We need the end piece of a robot's leg: it closes two rails and carries the rubber foot. Datum: the centre of the face on which the foot sits, with height measured up the leg. The rails are 2 mm thick and end 10 mm up. At 20 mm up their inner faces are 16.0 mm from the middle, and they spread by 8° each going upward. M2 × 4 screws come through each rail at that height, 4 mm to either side of the datum. A cross panel begins 31 mm up.

The foot is a 14 mm rubber dome with an M3 thread 3.5 mm deep in its flat side. It carries 14 N and drags with up to 11 N. It wears, so it must come off. Floors are dry. The yearly number is 3,000.

A U-shaped strip does both jobs: its legs lie inside the rails and its sole takes the foot. I cut it from 2 mm 5052 aluminium, 16 mm wide, and form both legs over a mandrel to 82°, so that they meet the leaning rails flat.

The legs reach 26 mm up, 5 mm short of the panel. Each has two M2 threads, tapped in a jig after forming; 2 mm of sheet gives one diameter of thread, all that the screws can reach.

A 3.2 mm hole in the sole passes an M3 screw from inside. To change a worn foot, the piece is first taken out on its four rail screws, which gives the driver room. At that hole 12.8 mm of width is left. Over a 26 mm span, 14 N gives 14 × 26/4 = 91 N mm, or 11 MPa. The bends have a 6 mm inside radius, which leaves no hard corner at the floor.

CAD program (build123d, mm):

```python
"""Toe. The U that closes the rails and carries the pad.
x runs down the leg from the elbow, where the rails begin to lean inward. The centre of the face on which the foot sits is at (84, 0, 7)."""

from math import cos, radians, sin, tan
from build123d import *

THICK = 2
M3_CLEAR = 3.2
HORN_FACE = 25
LEAN = 8
SHIN_OUT = 15
TOE_TOP, TOE_END, TOE_R = 58, 84, 6
TOE_W = 16
TOE_Z = SHIN_OUT - TOE_W / 2
TOE_SCREWS = [(64, TOE_Z + side * 4) for side in (1, -1)]


def bend(plane, a, b, angle, t, r=None):
    """Adds the bend along the edge a-b of the sheet that lies on plane, its metal to the left of that edge. A positive angle folds
    toward the plane's z. Gives the flange's plane: origin in the middle of the edge, x from b to a, y away from the bend."""
    a, b, r = plane.from_local_coords(a), plane.from_local_coords(b), r or t
    edge = Plane((a + b) / 2, a - b, plane.z_dir)
    add(Solid.revolve(edge * Pos(Z=t / 2) * Rot(X=90) * Face.make_rect((a - b).length, t), abs(angle),
                      Axis(edge.from_local_coords((0, 0, t + r if angle > 0 else -r)), edge.x_dir * (1 if angle > 0 else -1))))
    centre = Pos(Z=t + r if angle > 0 else -r)
    return Plane(edge.location * centre * Rot(X=angle) * centre.inverse())


CUT = Mode.SUBTRACT
CREASE = THICK * tan(radians(LEAN / 2))


def rail(x):
    """Half the room between the shin's rails, x below the elbow."""
    return HORN_FACE - (x - CREASE) * tan(radians(LEAN))


def rail_face(x, z, side):
    """A place on the inner face of a rail, below the elbow, with z pointing out through the rail."""
    return Plane((x, side * rail(x), z), (0, 0, 1), (sin(radians(LEAN)), side * cos(radians(LEAN)), 0)).location


setback = (TOE_R + THICK) * tan(radians(90 - LEAN) / 2)
flat = rail(TOE_END) - setback
with BuildPart() as part:
    sole = Plane((TOE_END - THICK, 0, TOE_Z), (0, 1, 0), (1, 0, 0))
    with BuildSketch(sole):
        Rectangle(flat, TOE_W, align=(Align.MIN, Align.CENTER))
    extrude(amount=THICK)
    with BuildSketch(bend(sole, (flat, -TOE_W / 2), (flat, TOE_W / 2), LEAN - 90, THICK, TOE_R)) as leg:
        Rectangle(TOE_W, (TOE_END - TOE_TOP) / cos(radians(LEAN)) - setback, align=(Align.CENTER, Align.MIN))
        fillet(leg.vertices().group_by(Axis.Y)[-1], 1.5)
    extrude(amount=THICK)
    with Locations([rail_face(x, z, 1) for x, z in TOE_SCREWS]):
        Cylinder(1, 3 * THICK, mode=CUT)  # M2
    mirror(about=Plane.XZ)
    with Locations(sole):
        Cylinder(M3_CLEAR / 2, 3 * THICK, mode=CUT)

result = part.part
```
